A ceramic can separates the two halves of a magnetic coupling on a vacuum pump. Your part holds it down, and keeps the outer half from ever striking it.

Axial datum: the pump cover's face, plus toward the motor.
- The can's flange is Ø119.8 and, with its gasket, ends at 3. Its tube is Ø96 and ends at 99.
- Round the flange the cover is recessed to -3, with eight M6 threads on Ø144, 12 deep.
- A steel cup, Ø124, turns at 2,900 rpm between 20 and 148. Its magnets begin 4 mm behind its mouth and clear the can by 1.5 mm all round. At assembly the cup slides in from the motor side, drawn by about 300 N.
- A housing leaves Ø156 up to 14, and Ø162 beyond.

Gas at 16 bar pushes the can outward with 14.7 kN. The flange must be loaded evenly, as ceramic cracks. The air outside may be explosive, so contact with the cup must not spark. 300 a year.

Two jobs, one ring: a flange that clamps the can, and a collar that surrounds the cup. Bronze CuSn12 strikes no sparks from steel and runs against it without seizing. The ring is sand cast round one core, since turning the deep collar from solid would waste most of the bronze, and then turned.

The flange is Ø155, with eight holes for M6 screws, which share 14.7 kN at 1.8 kN each. A Ø120 pocket centres it on the can. Its foot ends 0.5 mm above the cover, so the screws' whole pull goes through the gasket onto the ceramic.

The collar's bore is Ø125.6. The cup meets it after 0.8 mm, when its magnets are still 0.7 off the can. The collar reaches to 108, 9 mm beyond the can. At assembly the cup therefore enters it while the magnets are 13 mm short of the can, and a 6 mm flare leads it in.

The part in build123d (millimetres):

```python
"""Clamp ring. Clamps the can's flange, which centres it. Its collar guides the cup before the magnets reach the can, and catches it if a motor bearing fails."""

import collections
import math
from build123d import *

Chamfer = collections.namedtuple("Chamfer", "size")
BREAK = Chamfer(0.5)
SHOULDER_R = 2  # in turned corners
CLEAR = {4: 4.5, 5: 5.5, 6: 6.6, 8: 9, 10: 11, 12: 14.5, 16: 18}
RECESS = 3
CAN_FLANGE_D = 120
CAN_FLANGE_T = 8
GASKET_T = 1
CLAMP_D, CLAMP_BORE, CLAMP_TOP, CLAMP_PCD = 155, 101, 17, 144
CLAMP_FOOT = 0.5 - RECESS  # clear of the cover, so that the screws' whole pull lies on the can's flange
CLAMP_FLOOR = CAN_FLANGE_T + GASKET_T - 2 * RECESS
GUIDE_D, GUIDE_BORE, GUIDE_END, GUIDE_LEAD = 132, 125.6, 108, (2, 6)  # the clamp ring's collar round the cup, and its lead-in
UP = (Align.CENTER, Align.CENTER, Align.MIN)


def polar(r, degrees):
    return r * math.cos(math.radians(degrees)), r * math.sin(math.radians(degrees))


def bolt_circle(pcd, count, start=None):
    """Places on a circle; they straddle the axes unless a start angle is given."""
    start = 180 / count if start is None else start
    return [Pos(*polar(pcd / 2, start + k * 360 / count)) for k in range(count)]


def outline(points, plane=Plane.XZ):
    """A sketch through corners (u, v). A third item is the corner's radius, or its Chamfer."""
    with BuildSketch(plane) as sketch:
        Polygon(*[p[:2] for p in points], align=None)
        for u, v, edge in (p for p in points if len(p) == 3):
            corner = sketch.vertices().sort_by_distance((u, v, 0))[0]
            if isinstance(edge, Chamfer):
                chamfer(corner, edge.size)
            else:
                fillet(corner, edge)
    return sketch.sketch


def turn(*points, mode=Mode.ADD):
    """Revolves a half section of (radius, z) about Z."""
    revolve(outline(points), Axis.Z, mode=mode)


def disc(d, z0, z1, mode=Mode.ADD):
    with Locations((0, 0, z0)):
        Cylinder(d / 2, z1 - z0, align=UP, mode=mode)


def bore(d, z0, z1):
    disc(d, z0, z1, Mode.SUBTRACT)


CLAMP_HOLES = bolt_circle(CLAMP_PCD, 8)

a, pocket, r, guide, collar = (d / 2 for d in (CLAMP_BORE, CAN_FLANGE_D, CLAMP_D, GUIDE_BORE, GUIDE_D))
flare, lead = GUIDE_LEAD
with BuildPart() as ring:
    turn((pocket, CLAMP_FOOT, BREAK), (r, CLAMP_FOOT, BREAK), (r, CLAMP_TOP), (collar, CLAMP_TOP), (collar, GUIDE_END), (guide + flare, GUIDE_END),
         (guide, GUIDE_END - lead), (guide, CLAMP_TOP, SHOULDER_R), (a, CLAMP_TOP, BREAK), (a, CLAMP_FLOOR), (pocket, CLAMP_FLOOR))
    with Locations(CLAMP_HOLES):
        bore(CLEAR[6], CLAMP_FOOT, CLAMP_TOP)

result = ring.part
```
